Front half of a wheel balancer's cabinet. Datum: front left corner at ground level; x right, y back, z up, in mm.
- Stands on a floor plate at z = 11 and ends at z = 810, open on top. Outside width 510.
- Meets a rear half of the same width at y = 246, to be joined along both upright seams.
- Two upright plates inside, at y = 55 to 60 and 160 to 165, run from side to side and carry the spindle. They are welded to both side walls and their lower edge is at z = 430, so they don't reach the floor. The wheel puts up to 640 N on the spindle, as far as 445 outside the right wall.
- Right wall: a 55 mm spindle housing, centred at y 110, z 680, is lowered in from above and must never touch.
- Also there: M5 cover screws at y 67 and 153, z 741; M4 laser screws at y 92 and 128, z 552, with a thin lead between them; a 20 mm turning shaft at y 114, z 59.
- A measuring arm parks in the top right front corner: keep x over 470, y under 105, z over 765 free.
- Under 15 kg. Wet, dusty workshop. 2,000 a year.

The spindle's load enters through the two inner plates, which hang between the side walls, so the shell has to carry it down to the floor as well as close the front. With 640 N at 445 mm outside, the right wall is pressed down with 640 x 955 / 510 = about 1,200 N and the left one pulled up with about 560 N. On a wall 246 mm wide and 2 mm thick, 1,200 N makes 2.4 MPa, and such a wall, held at its upright edges, buckles only near 50 MPa. So I make the shell from one 2 mm S235 sheet, laser cut and bent into a U. That weighs about 13 kg; 3 mm would weigh about 19 and miss the limit.

Each side ends in a 20 mm flange turned inwards. It stiffens the free edge and gives the rear half a flat face to weld to.

The housing has to come in from above, so its opening is a slot, 64 mm wide and open at the top, with a round bottom centred on the spindle. That leaves 4.5 mm all round the 55 mm housing. The corner for the measuring arm is cut away down to z = 761.

A 2 mm wall holds too few turns of an M4 or M5 thread, so those holes are 5.4 and 6.4 mm for clinch nuts. The laser's lead gets an 8 mm hole, and the turning shaft a 24 mm one, 2 mm clear all round. The shell is powder coated after welding.

The model, in CadQuery:

```python
"""Front shell."""

import cadquery as cq

THIN = 2
THICK = 5
CLINCH_HOLE = {3: 4.2, 4: 5.4, 5: 6.4}
WIDTH = 510
TOP = 810
SEAM_Y = 246
SEAM_FLANGE = 20
FOOT = (120, 38, 6)
FLOOR_Z = FOOT[2] + THICK
SLOT_WIDTH = 64
SIDE_SCREWS = [(-43, 61), (43, 61)]
LASER_Z, LASER_SCREWS = 552, (-18, 18)
AXIS_Y, AXIS_Z = 110, 680
PEDAL_Y = 114
PEDAL_Z = 59
PEDAL_SHAFT_D = 20
TRAY_Z = 757
WALL = 3
NOTCH_X, NOTCH_Z = 471, 7


def block(x, y, z):
    return cq.Workplane("XY", origin=(x[0], y[0], z[0])).box(x[1] - x[0], y[1] - y[0], z[1] - z[0], centered=False)


def wall():
    return cq.Workplane("YZ", origin=(WIDTH, 0, 0))


def holes(places, d):
    """Holes through the side wall."""
    return wall().pushPoints(places).circle(d / 2).extrude(-THIN)


outside = block((0, WIDTH), (0, SEAM_Y), (FLOOR_Z, TOP)).edges("|Z").fillet(2 * THIN)
inside = block((THIN, WIDTH - THIN), (THIN, SEAM_Y - THIN), (FLOOR_Z, TOP)).edges("|Z").fillet(THIN)

shell = (
    outside.cut(inside)
    .cut(block((SEAM_FLANGE, WIDTH - SEAM_FLANGE), (SEAM_Y - 2 * THIN, SEAM_Y), (FLOOR_Z, TOP)))
    .cut(block((NOTCH_X - 6, WIDTH), (0, AXIS_Y), (TRAY_Z + NOTCH_Z - WALL, TOP)))  # room for the gauge arm
    .cut(wall().center(AXIS_Y, TOP).slot2D(2 * (TOP - AXIS_Z) + SLOT_WIDTH, SLOT_WIDTH, 90).extrude(-THIN))
    .cut(holes([(AXIS_Y + y, AXIS_Z + z) for y, z in SIDE_SCREWS], CLINCH_HOLE[5]))
    .cut(holes([(AXIS_Y + y, LASER_Z) for y in LASER_SCREWS], CLINCH_HOLE[4]))
    .cut(holes([(AXIS_Y, LASER_Z)], 8))
    .cut(holes([(PEDAL_Y, PEDAL_Z)], PEDAL_SHAFT_D + 4))
)

result = shell
```
